Each of the four feet of a home weight bench is an upright steel tube, 57 mm outside and 53 mm inside, whose open top needs closing for good looks and to keep out dust and sweat. The closure is pushed in by hand or with a mallet after painting, must stay put when kicked or stepped on, and must not hurt a bare foot; a threaded stud inside the tube comes up to 34 mm below the rim. Plan for 80,000 a year.

A soft plug that grips by its own squeeze needs no fastener, and at 80,000 a year a mould pays. The material is TPE.

The skirt is 12 mm deep, well clear of the stud, and 53.08 mm across, a light press in the 53 mm bore. Two ring barbs do the holding. They stand 0.9 mm a side larger than the bore and taper downward, so they fold going in and resist coming out. The skirt is hollow with a wall of about 1.6 mm, which keeps it pliable and close to the 2 mm cap in thickness; its inside has 1 degree of draft.

The cap is 56.6 mm across, so its edge stays 0.2 mm inside the tube's. That edge is rounded by 1 mm, and a low dome rises 1.5 mm in the middle with a shallow ring groove round it.

The part in FreeCAD (millimetres):

```python
"""Foot cap."""

import math

import FreeCAD as App
import Part
from FreeCAD import Vector

WALL = 2
GRIP = 0.08
FOOT_POST_D = 57
CAP_T, PLUG_L, PLUG_WALL, BARBS, BARB_L = 2, 12, 1.6, (3, 7), 3.5  # barbs below the cap
DOME = (22, 1.5)  # on the foot caps: radius, height
BITE = 0.9

r = FOOT_POST_D / 2


def edges_at(shape, z):
    return [e for e in shape.Edges if abs(e.CenterOfMass.z - z) < 1e-4]


cap = Part.makeCylinder(r - 0.2, CAP_T)
cap = cap.makeFillet(1, edges_at(cap, CAP_T))
stem = Part.makeCylinder(r + GRIP / 2 - WALL, PLUG_L, Vector(0, 0, -PLUG_L))
stem = stem.makeChamfer(0.5, edges_at(stem, -PLUG_L))
part = cap.fuse(stem)

for z in BARBS:
    barb_r = r + BITE - WALL
    barb = Part.makeCone(
        barb_r,
        barb_r - BARB_L * math.tan(math.radians(15)),
        BARB_L,
        Vector(0, 0, -z),
        Vector(0, 0, -1),
    )
    part = part.fuse(barb)

cavity_r = r - WALL - PLUG_WALL
cavity = Part.makeCone(
    cavity_r,
    cavity_r - PLUG_L * math.tan(math.radians(1)),
    PLUG_L,
    Vector(0, 0, -PLUG_L),
)
cavity = cavity.makeFillet(0.5, edges_at(cavity, 0))
part = part.cut(cavity)

# the ring round the cap's face
ring = Part.makeTorus(r - 5, 1, Vector(0, 0, CAP_T + 0.3))
part = part.cut(ring)

dome_r = (DOME[0] ** 2 + DOME[1] ** 2) / (2 * DOME[1])  # radius of the sphere
mid_x = DOME[0] / 2
mid_z = CAP_T + DOME[1] - dome_r + math.sqrt(dome_r**2 - mid_x**2)
top = Vector(0, 0, CAP_T + DOME[1])
rim = Vector(DOME[0], 0, CAP_T)
centre = Vector(0, 0, CAP_T)
profile = Part.Wire(
    [
        Part.Arc(top, Vector(mid_x, 0, mid_z), rim).toShape(),
        Part.LineSegment(rim, centre).toShape(),
        Part.LineSegment(centre, top).toShape(),
    ]
)
dome = Part.Face(profile).revolve(Vector(0, 0, 0), Vector(0, 0, 1), 360)

result = part.fuse(dome).removeSplitter()
Part.show(result)
```
